- Part: the lower face of a drone's aileron, on which the rest of the aileron is built.
- Datum: X aft from the hinge line; the face lies on the wing's flat underside, Z 0.
- Room along the span: 638 mm between flap and wing tip. Trailing edge at X 60.
- The wing's lower skin ends at X -1. A rubber hinge fills the gap up to X 0.9; it is bonded to the face's front edge, and under the face as far as X 7.
- Standing on the face, bonded: a 1.5 mm spar along its front edge, a 2.5 mm horn at mid-length and a 2.5 mm rib at each end. An upper face meets it at the trailing edge; the wedge is 14 mm high in front.
- Air pressure up to 300 Pa. The horn puts in 0.26 N·m, half to each side.
- The surface must be light behind its hinge. Rain and sun.
- 200 a year.

Weight behind the hinge invites flutter, so I look for the thinnest sheet that holds. Bonded to spar and upper face, this face is one wall of a closed wedge of about 400 mm². Half the horn's torque gives a shear of 130 N·mm / (2 × 400 mm² × 0.4 mm) = 0.4 MPa. Air pressure bends the sheet between spar and trailing edge to about 5 MPa. Birch plywood of 0.4 mm bears both easily, and the sheet weighs about 10 g.

It is a plain rectangle, 59 × 631 mm, cut flat and painted. The length leaves 7 mm in all beside flap and tip. The front edge stands at X 1, which leaves a bond line of 0.1 mm to the hinge's bead, and 6 mm of width under the face to bond the hinge to.

The horn stands on top of the face, so no slot is cut. The face stays whole and the wing's underside smooth.

The part in build123d (millimetres):

```python
"""Aileron. Its lower face, on which it is built."""

from build123d import *

SURFACE_CHORD = 60
PLAIN_T = 0.4
PLAIN_SPAR = (1, 2.5)  # the faces of an aileron's or ruddervator's spar, from the hinge
AILERON = (411, 1042)
TAIL_SURFACES = ((100, 391), (395, 686))
ADD = Mode.ADD


def length(pair):
    return pair[1] - pair[0]


def block(x, y, z, mode=ADD, at=Location()):
    """A box between pairs of coordinates."""
    add(at * Solid.make_box(*(abs(length(p)) for p in (x, y, z)), Plane((min(x), min(y), min(z)))), mode=mode)


AILERON_Y, RUDDERVATOR_Y = ((-length(span) / 2, length(span) / 2) for span in (AILERON, TAIL_SURFACES[0]))

with BuildPart() as face:
    block((PLAIN_SPAR[0], SURFACE_CHORD), AILERON_Y, (0, PLAIN_T))

result = face.part
```
